Eight keys of a toy's hand remote need a spring return and an electrical contact from one piece. 100,000 a year are wanted.

The board's face is z = 0, with the middle key's axis as the origin; mm.

- Keys: one in the middle, seven on a radius of 17.4, evenly spaced from 90 degrees. Their stems end 4.0 above the board and travel 1.1.
- Each key has two legs, 1.8 across, that must reach the bare board: at (0, ±8.2) for the middle key, and 6.7 to either side of the stem, square to the radius, for the others.
- Under every stem is a pair of gold-plated lands, to be bridged before the key's travel ends.
- Board: 1.2 thick, with two free holes of 2.5 at (±9, 0).
- Fixings stand outside a radius of 25.
- The domes must not stick down by suction.

Silicone stays springy and can be moulded with thin domes, so one compression-moulded mat replaces eight springs and contacts. It is a disc of radius 22.8 and 1.3 thick.

Each dome rises to 4.1, which preloads its key by 0.1. Its flank is about 0.6 thick and folds when pressed. A nub inside is cured onto a bought carbon pill, 3 across and 0.5 thick, that hangs 0.9 above the lands before the key is fitted. The preload takes 0.1 of that, so the last 0.3 of travel presses it home.

Neighbouring outer keys share a hole of 5.4 for their adjacent legs, so seven holes serve fourteen legs. The middle key has two holes of 2.4.

Air leaves each dome by a channel 1.5 wide and 0.3 deep in the underside. The outer ones run to the rim, the middle one to its key's leg holes.

Two tapered pegs, 2.8 at the root, are pushed into the board's 2.5 holes and locate the mat without glue.

The part in CadQuery (millimetres):

```python
"""Key mat. It lies on the board at z = 0. The nub in each dome is cured onto a carbon pill, which bridges two lands."""

import math
import cadquery as cq

WALL = 1.6
BOARD_T = 1.2
FRONT_DEEP = 12
KEY_RING = (12.2, 22.6)
KEY_COUNT = 7
KEY_R = sum(KEY_RING) / 2
KEY_BOARD_Y = -4.2


def polar(r, degrees):
    return r * math.cos(math.radians(degrees)), r * math.sin(math.radians(degrees))


def turned(profile, x=0, y=0):
    """A profile of corners (radius, h) turned about an upright axis through (x, y)."""
    return (
        cq.Workplane("XZ")
        .polyline(profile)
        .close()
        .revolve(360, (0, 0, 0), (0, 1, 0))
        .translate((x, y, 0))
    )


BOARD_HOLE = 2.5
MAT_PEGS = [(9, 0), (-9, 0)]
KEY_FACE = WALL - FRONT_DEEP            # the inside of the front, which the keys' flanges bear on
KEY_ANGLES = [90 + 360 * k / KEY_COUNT for k in range(KEY_COUNT)]
MAT_T, DOME_HIGH = 1.3, KEY_BOARD_Y - KEY_FACE - 2.2
PILL_T = 0.5
PILL_GAP = 0.9
VENT_W, VENT_DEEP = 1.5, 0.3            # the air channel from each dome, in the mat's underside
RING_LEGS, CENTRE_LEGS = 6.7, 8.2       # how far a key's legs stand from its stem
PEG_R, PEG_LONG, PEG_DRAFT = (BOARD_HOLE + 0.3) / 2, BOARD_T + 0.8, 5


def key_spots():
    return [(0, 0)] + [polar(KEY_R, a) for a in KEY_ANGLES]


mat = (
    cq.Workplane("XY")
    .circle(KEY_RING[1] + 0.2)
    .polarArray(math.hypot(KEY_R, RING_LEGS), KEY_ANGLES[0] + 180 / KEY_COUNT, 360, KEY_COUNT)     # the keys' legs pass through
    .circle(2.7)
    .pushPoints([(0, CENTRE_LEGS), (0, -CENTRE_LEGS)])
    .circle(1.2)
    .extrude(MAT_T)
)

# the ring's domes breathe through the rim, the middle one through the holes for its key's legs
vents = (
    cq.Workplane("XY")
    .polarArray(KEY_RING[1], KEY_ANGLES[0], 360, KEY_COUNT)
    .rect(KEY_RING[1] - KEY_R, VENT_W)
    .pushPoints([(0, 0)])
    .rect(VENT_W, 2 * CENTRE_LEGS)
    .extrude(VENT_DEEP)
)
mat = mat.cut(vents)

for x, y in MAT_PEGS:       # pegs, tight in the board
    peg_tip = PEG_R - PEG_LONG * math.tan(math.radians(PEG_DRAFT))
    mat = mat.union(turned([(0, 0), (PEG_R, 0), (peg_tip, -PEG_LONG), (0, -PEG_LONG)], x, y))

for x, y in key_spots():
    dome = turned([(0, 0.5), (4.4, 0.5), (2.5, DOME_HIGH - 1.2), (2.4, DOME_HIGH + 0.1), (0, DOME_HIGH + 0.1)], x, y)
    hollow = turned(
        [
            (0, -1),
            (3.8, -1),
            (3.8, 0.35),
            (2.1, DOME_HIGH - 1.75),
            (1.7, DOME_HIGH - 1.75),
            (1.6, PILL_GAP + PILL_T),
            (0, PILL_GAP + PILL_T),
        ],
        x,
        y,
    )
    mat = mat.union(dome).cut(hollow)

result = mat
```
